- 500 a year of a part that closes the lower half of the front window in a robot's elbow, under the cables, and carries a rubber buffer.
- Datum: the elbow axis at the window's mid-plane. x sideways, y to the back, z up.
- The window is 84 wide (x = ±42) and open from its sill, at y = -168 and z = -64, up to z = 80. The housing's front curves back at the bottom: y = -239 at z = 0, and -178 at z = -58.
- Above z = 40 it must stay open for a 22 mm cable.
- Two 5.5 mm holes go through the cheek on the -x side, at (y, z) = (-208, -7) and (-182, -26). Only their outer ends can be reached once the part is in.
- The buffer is 40 mm across with an M8 stud; it belongs at x = -17, z = 16, facing forwards.
- Load: cable weight and knocks by hand.

The opening follows a curve, but a flat floor along its chord comes close enough. I slope the floor 38° and make it 80 mm long, from about z = -58 to -8. From its front end a 44 mm lip stands upright to z = 36, which leaves the space above free for the cable and gives the buffer a face that looks straight ahead. The stud's hole is 9 mm.

Two side walls, 34 mm deep, stiffen the floor. The tray is 82 mm wide in the 84 mm window: it lies against the drilled cheek and leaves 2 mm on the other side for the casting's scatter.

The screws can only be driven from outside, so the wall on that side carries two clinch nuts in 6.4 mm holes.

All of it is one blank of 2 mm DC01 with three straight bends, which needs no tooling. The floor also has a 16 × 10 mm slot near its lower end.

CAD program (build123d, mm):

```python
"""Cable tray, in a frame of its own: the origin is the middle of the floor's underside, at (-1, -208, -33) from the brief's datum.
y runs up the slope to the lip; z points forward and down, out of the underside, so that walls and lip stand toward -z."""

import math
from dataclasses import dataclass
from build123d import *

J2_FORWARD, J2_HEIGHT = 75, 650
LOWER_ARM = 840
ARM_LEAN, FOREARM_PITCH = 27.5, 9.5
SHEET = 2
TRAY_AT, TRAY_SLOPE, TRAY_SIZE = (-208, -33), 38, (82, 80, 34)
METRIC = {3: (0.5, 3.4, 6.2, 5.5, 2.5), 4: (0.7, 4.5, 8, 7, 3), 5: (0.8, 5.5, 9.5, 8.5, 4), 6: (1, 6.6, 11, 10, 5), 8: (1.25, 9, 14.5, 13, 6),
          10: (1.5, 11, 17.5, 16, 8), 12: (1.75, 13.5, 20, 18, 10), 16: (2, 17.5, 26, 24, 14)}
CLINCH = (6.4, 8.7, 2)  # M5: hole, body, height
WAYS = {"+X": ((1, 0, 0), (0, 1, 0)), "-X": ((-1, 0, 0), (0, 1, 0)), "+Y": ((0, 1, 0), (1, 0, 0)), "-Y": ((0, -1, 0), (1, 0, 0)),
        "+Z": ((0, 0, 1), (1, 0, 0)), "-Z": ((0, 0, -1), (1, 0, 0))}


def facing(way, x=0, y=0, z=0):
    """A frame at x, y, z whose own z points along that axis."""
    return Plane((x, y, z), x_dir=WAYS[way][1], z_dir=WAYS[way][0]).location


def up(z):
    return Pos(0, 0, z)


FLIP = Rot(180, 0, 0)
GROUND = Location()
ARM = Pos(0, -J2_FORWARD, J2_HEIGHT) * Rot(-ARM_LEAN, 0, 0)
ELBOW = ARM * up(LOWER_ARM) * Rot(ARM_LEAN - FOREARM_PITCH, 0, 0)


def polar(r, angle):
    return r * math.cos(math.radians(angle)), r * math.sin(math.radians(angle))


def corners(w, h, x=0, y=0):
    return tuple((x + i * w / 2, y + j * h / 2) for i, j in ((1, 1), (-1, 1), (-1, -1), (1, -1)))


def oblong(w, h, r=0, x=0, y=0):
    return [(*p, r) for p in corners(w, h, x, y)]


def sketch(points, at=GROUND):
    """A face from corners (x, y) or (x, y, radius)."""
    spots, ends, edges = [Vector(p[0], p[1]) for p in points], [], []
    for k, point in enumerate(points):
        here, radius = spots[k], point[2] if len(point) > 2 else 0
        a, b = (spots[k - 1] - here).normalized(), (spots[(k + 1) % len(spots)] - here).normalized()
        half = math.radians(a.get_angle(b)) / 2
        run = radius / math.tan(half) if radius else 0
        ends.append((here + a * run, here + (a + b).normalized() * (radius / math.sin(half) - radius) if radius else None, here + b * run))
    for before, (start, middle, end) in zip(ends[-1:] + ends, ends):
        if (start - before[2]).length > 1e-6:
            edges.append(Edge.make_line(before[2], start))
        if middle is not None:
            edges.append(Edge.make_three_point_arc(start, middle, end))
    face = Face(Wire(edges))
    return (face if face.normal_at().Z > 0 else -face).moved(at)


def prism(points, z0, z1, at=GROUND, taper=0):
    """The sketch drawn out from z0 to z1; with taper it narrows on the way."""
    face, way = sketch(points, up(z0)), (0, 0, z1 - z0)
    return (Solid.extrude_taper(face if z1 > z0 else -face, way, taper) if taper else Solid.extrude(face, way)).moved(at)


def rod(d, z0, z1, at=GROUND, taper=0):
    """A cylinder from z0 to z1; with taper it narrows on the way."""
    end = d / 2 - abs(z1 - z0) * math.tan(math.radians(taper))
    return spun([(0, z0), (d / 2, z0), (end, z1), (0, z1)], at)


def spun(points, at=GROUND):
    """The section (r, z) turned about z."""
    return Solid.revolve(sketch(points, facing("-Y")), 360, Axis.Z).moved(at)


def behind(at, z=0):
    """All that lies below height z of that frame."""
    return prism(oblong(1600, 1600), z - 800, z, at)


def strip(points, t, radius, z0, z1, at=GROUND):
    """Sheet whose outer face follows the points, anticlockwise, bent to that inside radius."""
    spots, inner = [Vector(*p) for p in points], []
    ways = [(b - a).normalized() for a, b in zip(spots, spots[1:])]
    turns = [0, *(math.copysign(1, a.cross(b).Z) for a, b in zip(ways, ways[1:])), 0]
    for spot, a, b, turn in zip(spots, ways[:1] + ways, ways + ways[-1:], turns):
        moved = spot + Vector(-a.Y - b.Y, a.X + b.X) * (t / (1 + a.dot(b)))
        inner.append((moved.X, moved.Y, turn and radius + t * (turn < 0)))
    return prism([(*p, turn and radius + t * (turn > 0)) for p, turn in zip(points, turns)] + inner[::-1], z0, z1, at)


@dataclass(frozen=True)
class Cut:
    """What a tool takes away along -z of a frame: from `over` above its origin to `depth` below it."""
    name: str
    at: Location
    kind: str  # mill, fit, drill, spot, tap, ream, sink, groove
    d: float = 0
    depth: float = 0
    over: float = 0
    points: tuple = ((0, 0),)
    outline: tuple = ()
    island: float | tuple = 0
    lead: float = 0
    through: bool = False
    fine: float = 0  # the pitch of a fine thread

    @property
    def pitch(self):
        return self.fine or METRIC[self.d][0]

    @property
    def pilot(self):
        """Diameter and depth of the hole drilled for a thread."""
        return round(round((self.d - self.pitch + 0.01) / 0.05) * 0.05, 2), self.depth + (0 if self.through else 2 * self.pitch)

    def solids(self):
        r, top = self.d / 2, self.over
        if self.outline:
            tool = prism(self.outline, -self.depth, top)
        elif self.kind == "sink":
            tool = spun([(0, -r), (r, 0), (0, 0)])
        elif self.kind == "tap" and not self.through:
            core, deep = self.pilot
            tool = spun([(0, -deep - 0.3 * core), (core / 2, -deep), (core / 2, -self.depth), (r, -self.depth), (r, top), (0, top)])
        elif self.lead:
            tool = spun([(0, -self.depth), (r, -self.depth), (r, -self.lead), (r + self.lead, 0), (0, 0)])
        else:
            tool = rod(self.d, -self.depth, top)
        if self.island:
            tool = tool - (prism if isinstance(self.island, tuple) else rod)(self.island, -self.depth - 1, top + 1)
        return [tool.moved(self.at * Pos(*p)) for p in self.points]


def machine(cuts):
    """Takes the cuts from the part that is being built: faces and bores first, then the holes."""
    for cut in cuts:
        if cut.kind in ("mill", "fit", "groove"):
            add(cut.solids(), mode=Mode.SUBTRACT)
    if holes := [solid for cut in cuts if cut.kind not in ("mill", "fit", "groove") for solid in cut.solids()]:
        add(holes, mode=Mode.SUBTRACT)


def turned_over(points):
    return tuple((x, -y) for x, y in points)


@dataclass(frozen=True, eq=False)
class Screws:
    """A pattern of screws. `at` lies on the tapped face, z toward the heads; `grip` is the way from there to under the heads."""
    name: str
    body: str
    at: Location
    points: tuple
    size: int
    grip: float
    length: float
    head: str = "Cap"

    @property
    def piece(self):
        return f"{self.head} screw M{self.size}x{self.length}"

    @property
    def places(self):
        return [self.at * Pos(*p, self.grip) for p in self.points]

    def holes(self, frame, sunk=0, spot=0, start=0, behind=False):
        """Clearance holes in the piece that stands at `frame`, down to `start` over the tapped face, with counterbores `sunk` deep."""
        at, (_, clear, wide, *_) = frame.inverse() * self.at, METRIC[self.size]
        if behind:
            cuts = [Cut(self.name, at * up(start) * FLIP, "drill", clear, self.grip - start + 0.5, 0.5, turned_over(self.points), through=True)]
        else:
            cuts = [Cut(self.name, at * up(self.grip), "drill", clear, self.grip - start + 0.5, 0.5, self.points, through=True)]
        if self.head == "Sunk":
            cuts.append(Cut(self.name, at * up(self.grip), "sink", 2.24 * self.size + 0.04, points=self.points))
        return ([Cut(self.name, at * up(self.grip), "spot", spot or wide, 0, sunk, self.points)] if sunk else []) + cuts

    def tapped(self, frame, through=0, over=0.5, behind=False):
        at = frame.inverse() * self.at
        if behind:
            return [Cut(self.name, at * up(-through) * FLIP, "tap", self.size, through + 0.5, over, turned_over(self.points), through=True)]
        return [Cut(self.name, at, "tap", self.size, through or math.ceil(self.length - self.grip + 1.6 * METRIC[self.size][0]), over, self.points, through=bool(through))]


TRAY = ELBOW * Pos(-1, *TRAY_AT) * Rot(180 - TRAY_SLOPE, 0, 0)
TRAY_FIX = Screws("cable tray", "elbow", TRAY * facing("-X", SHEET - TRAY_SIZE[0] / 2), ((-16, 21), (16, 21)), 5, 20, 25, "Button")


def nut_holes(fix, frame, start=0):
    return [Cut(fix.name, frame.inverse() * fix.at * up(start + SHEET), "drill", CLINCH[0], SHEET + 0.5, 0.5, fix.points, through=True)]


BUFFER_AT = TRAY * Pos(0, TRAY_SIZE[1] / 2) * Rot(TRAY_SLOPE - 90, 0, 0) * Pos(-16, 24)

wide, long, deep = TRAY_SIZE
lip = polar(44, TRAY_SLOPE - 90)
with BuildPart() as tray:
    add(strip([(wide / 2, -deep), (wide / 2, 0), (-wide / 2, 0), (-wide / 2, -deep)], SHEET, SHEET, 8 - long / 2, long / 2 - 8, facing("-Y")))
    add(strip([(lip[0] + long / 2, lip[1]), (long / 2, 0), (-long / 2, 0)], SHEET, SHEET, 4.5 - wide / 2, wide / 2 - 4.5, facing("+X")))
    extrude(sketch(oblong(16, 10, 2, -2, -24), up(1)), -4, mode=Mode.SUBTRACT)
    with Locations(TRAY.inverse() * BUFFER_AT):
        Hole(4.5, 4)
    machine(nut_holes(TRAY_FIX, TRAY))

result = tray.part
```
